Design the liquid tank of a crop-spraying drone: 10 litres of pesticide mix plus an air space, 200 a year.

Heights are from the ground; x is sideways and y rearward from the middle of the four legs.
- Hangs at x = ±110, y = ±84 on 9 mm spigots, 22 mm long, under shoulders at 258. Washers 15 mm across, bolted to the spigots' lower ends, bear its weight.
- The legs stand at y = ±84. Their inner faces are 130 mm from the middle at height 258 and further out below. Their fittings leave 144 mm free between front and rear.
- Filler neck: y = -205, seat at 274, spigot 52 mm. Outlet neck: x = 26, y = 112, seat at 275, spigot 24 mm.
- Threaded inserts, 6.5 mm across and 10 deep: battery tray at x = ±66, y = ±62, height 298; pump at x = -70 and -10, y = 107 and 157, height 275.

A hose from the outlet must reach the last of the liquid. Keep 70 mm off the ground. The tank is vented; allow 0.05 bar. It also carries the 4.2 kg battery.

HDPE stands up to farm chemicals and welds well. At 200 a year a rotational mould is affordable where a blow mould is not, and it makes this closed shape in one piece. It asks for an even wall, here 3 mm, and generous rounds.

The body is 196 mm wide and 329 mm long. Side lobes, 96 mm long and 262 mm over both, use the gaps between the legs. Below, the tank narrows to a 56 mm square sump with its floor at 80 mm, so the hose finds the last liquid. Together this holds about 10.5 litres. A spout at the front carries the filler.

Four hollow ears have moulded holes of 10.5 mm, which leave the 9 mm spigots room for shrinkage. Two rails raise the battery tray's inserts to 298 mm, with a channel between them.

The inserts sit in blind bosses that the plastic forms round pins in the mould, so no screw pierces the wall. The only openings bored afterwards are for the two necks, both above the liquid.

The part in CadQuery (millimetres):

```python
"""Tank."""

import cadquery as cq

LEG_Y = 84
TANK_W, TANK_Y, TANK_Z, TANK_WALL, TANK_R, TANK_EDGE, TANK_BLEND = 196, (-139, 190), (170, 275), 3, 16, 8, 2
SUMP = [(100, 180, 274), (80, 56, 56)]  # height, width, length: the tank takes 10.5 litres, and nothing hangs under it
SUMP_WALL = [(0, 1), (0.75, 0.85), (1, 0.2)]  # how far up and in the inside lies at each rim, in walls
SPOUT_W, SPOUT_EDGE, FILLER_Y, SPOUT_Z = 78, 6, -205, (190, 250)
FILLER_H = 18
NECK_SPIGOT = 2
LOBE_W, LOBE_L, LOBE_Z = 262, 96, (182, 250)
RAIL_X, RAIL_W, RAIL_L, RAIL_TOP = 66, 28, 168, 298
CHANNEL_W, CHANNEL_Y, CHANNEL_Z = 90, (-116, 76), 263
EAR_X, EAR_W, EAR_L, EAR_Z, EAR_R, EAR_HOLE = 110, 32, 44, (236, 258), 6, 10.5
OUTLET_AT = (26, 112)
INSERT = (6.5, 10)
INSERT_R = 1.5
TRAY_SCREW_Y = 62
PUMP_AT = (-40, 132)
PUMP_HOLES = (60, 50)
TANK_MID = sum(TANK_Y) / 2
FILLER_TOP = TANK_Z[1] - 1 + FILLER_H
FILLER_BORE, OUTLET_BORE = 48, 20


def four(x, y):
    return [(x, y), (-x, y), (-x, -y), (x, -y)]


TRAY_HOLES = four(RAIL_X, TRAY_SCREW_Y)
PUMP_SCREWS = four(PUMP_HOLES[0] / 2, PUMP_HOLES[1] / 2)
INSERTS = [(x, y, RAIL_TOP) for x, y in TRAY_HOLES] + [(PUMP_AT[0] + x, PUMP_AT[1] + y, TANK_Z[1]) for x, y in PUMP_SCREWS]


def pad(x, y, width, length, z, corner, inset):
    """A rounded block of the tank's form, made smaller all round by inset."""
    return (
        cq.Workplane(origin=(x, y, sum(z) / 2))
        .box(width - 2 * inset, length - 2 * inset, z[1] - z[0] - 2 * inset)
        .edges()
        .fillet(corner - inset)
    )


def insert_room(inset):
    """The room of an insert, or with inset the boss that the melt lays over the mould's pin."""
    return (
        cq.Workplane()
        .circle(INSERT[0] / 2 + inset)
        .extrude(-(INSERT[1] + inset))
        .edges("<Z")
        .fillet(INSERT_R + inset)
    )


def blend(joined, first, second, radius):
    """Round the edges of joined along which the first and the second body meet."""
    old = cq.Compound.makeCompound(first.edges().vals() + second.edges().vals())

    def is_new(edge):
        return cq.Vertex.makeVertex(*edge.positionAt(0.4).toTuple()).distance(old) > 1e-3

    return joined.edges().filter(is_new).fillet(radius).clean()


def tank_form(inset=0):
    """The tank's outside, or with inset its inside. It stands as in the product."""
    length = TANK_Y[1] - TANK_Y[0]

    rims = []
    for (z, w, l), (up, inward) in zip([(TANK_Z[0] + 10, TANK_W - 10, length - 10), *SUMP], SUMP_WALL):
        rims.append(
            cq.Sketch()
            .rect(w - 2 * inward * inset, l - 2 * inward * inset)
            .vertices()
            .fillet(TANK_R + 4 - inward * inset)
            .reset()
            .moved(cq.Location((0, TANK_MID, z + up * inset)))
        )
    sump = (
        cq.Workplane()
        .placeSketch(*rims)
        .loft(ruled=True)
        .edges()
        .filter(lambda e: e.BoundingBox().zlen < 0.01 and e.Center().z < TANK_Z[0])
        .fillet(TANK_EDGE - inset)
    )

    half = SPOUT_W / 2 - inset
    back = TANK_Y[0] + TANK_R + inset
    slope = (0, SPOUT_Z[1] - SPOUT_Z[0], TANK_Y[0] - FILLER_Y + SPOUT_W / 2)
    below = (
        cq.Workplane(cq.Plane((0, TANK_Y[0], SPOUT_Z[0]), (1, 0, 0), slope))
        .workplane(offset=inset)
        .rect(400, 400)
        .extrude(-200)
    )
    spout = (
        cq.Workplane(origin=(0, 0, TANK_Z[1] - 1 - inset))
        .moveTo(-half, back)
        .lineTo(-half, FILLER_Y)
        .threePointArc((0, FILLER_Y - half), (half, FILLER_Y))
        .lineTo(half, back)
        .close()
        .extrude(SPOUT_Z[0] - TANK_Z[1] - 20)
        .cut(below)
        .edges("not(|Z or >Y)")
        .fillet(SPOUT_EDGE - inset)
    )

    form = (
        cq.Workplane(origin=(0, TANK_MID, sum(TANK_Z) / 2))
        .box(TANK_W - 2 * inset, length - 2 * inset, TANK_Z[1] - TANK_Z[0] - 2 * inset)
        .edges("|Z")
        .fillet(TANK_R - inset)
        .edges("not |Z")
        .fillet(TANK_EDGE - inset)
    )
    channel = pad(0, sum(CHANNEL_Y) / 2, CHANNEL_W, CHANNEL_Y[1] - CHANNEL_Y[0], (CHANNEL_Z, RAIL_TOP + 20), 6, -inset)
    form = blend(form.cut(channel), form, channel, TANK_WALL + 1 - inset)
    form = form.union(sump)

    bumps = [spout, pad(0, 0, LOBE_W, LOBE_L, LOBE_Z, TANK_EDGE, inset)]
    bumps += [pad(side * RAIL_X, 0, RAIL_W, RAIL_L, (CHANNEL_Z - 20, RAIL_TOP), 7, inset) for side in (1, -1)]
    bumps += [pad(x * (1 - EAR_W / 2 / EAR_X), y, 2 * EAR_W, EAR_L, EAR_Z, EAR_R, inset) for x, y in four(EAR_X, LEG_Y)]
    for bump in bumps:
        form = blend(form.union(bump), form, bump, TANK_BLEND + inset)

    ear_holes = (
        cq.Workplane(origin=(0, 0, EAR_Z[0]))
        .pushPoints(four(EAR_X, LEG_Y))
        .circle(EAR_HOLE / 2 + inset)
        .extrude(EAR_Z[1] - EAR_Z[0])
    )
    form = form.cut(ear_holes)
    room = insert_room(inset)
    for at in INSERTS:
        form = form.cut(room.translate(at))
    return form


filler = cq.Workplane(origin=(0, FILLER_Y, FILLER_TOP - FILLER_H)).cylinder(4 * TANK_WALL, FILLER_BORE / 2 + NECK_SPIGOT)
outlet = cq.Workplane(origin=(*OUTLET_AT, TANK_Z[1])).cylinder(4 * TANK_WALL, OUTLET_BORE / 2 + NECK_SPIGOT)

result = tank_form().cut(tank_form(TANK_WALL)).cut(filler).cut(outlet)
```
